Each arm of a crop-spraying drone leaves the body through an opening in a plastic canopy. This part fills the gap round the arm so that spray stays out.

Measured from the arm's axis:
- The arm stub is a smooth 40 mm tube. Its outer end is free when this part is fitted.
- The opening has a semicircular top of 30 mm radius and straight sides 60 apart. It is open at the canopy's rim, 30 below the axis.
- The canopy wall is 2 thick and leans 3° from upright. It is lowered over the part from above and lifted off for service.
- No load but vibration and the canopy's light pressure.
- Crop chemicals, rinse water and sun.

The drone has six arms; 1200 pieces are needed a year.

The part must seal on a tube and in an arch, yet let the canopy lift off. A flat slab of EPDM does this: it withstands water and sun and can be die-cut, which suits a plain outline.

The hole is 39 mm on a 40 mm tube, so the rubber grips by 0.5 mm all round and stays put without glue. It needs no slit, because it slides on over the stub's free end. The arched outline is 30.3 mm in radius as cut, 0.3 mm over the opening's. On the tube the stretched rubber moves outward by about 0.3 mm more, so the squeeze is about 0.6 mm. That is 6% of the rubber's width, under a wall edge only 2 mm thick, and the canopy can still slide over it.

Thickness follows from the leaning wall. Over 60 mm of height the wall shifts by 60 × tan 3° = 3.1 mm, and it is 2 mm thick. A slab of 5 mm standing upright therefore touches the wall's edge from rim to crown.

The model, in CadQuery:

```python
"""Arm grommet."""

import math
import cadquery as cq

TUBE_D = 40
ARCH_R, GROMMET_T = 30, 5
CANOPY_RIM = -30


def arch(radius, drop):
    # the round dips just below the flat foot
    x = math.sqrt(radius**2 - drop**2)
    return (
        cq.Workplane("XY")
        .moveTo(-radius, 0)
        .threePointArc((0, radius), (radius, 0))
        .lineTo(radius, -drop)
        .lineTo(x, -drop)
        .threePointArc((0, -radius), (-x, -drop))
        .lineTo(-radius, -drop)
        .close()
    )


def make_arm_grommet():
    return (
        arch(ARCH_R + 0.3, -CANOPY_RIM)
        .extrude(GROMMET_T)
        .faces(">Z")
        .workplane(origin=(0, 0, GROMMET_T))
        .hole(TUBE_D - 1)
    )


result = make_arm_grommet()
```
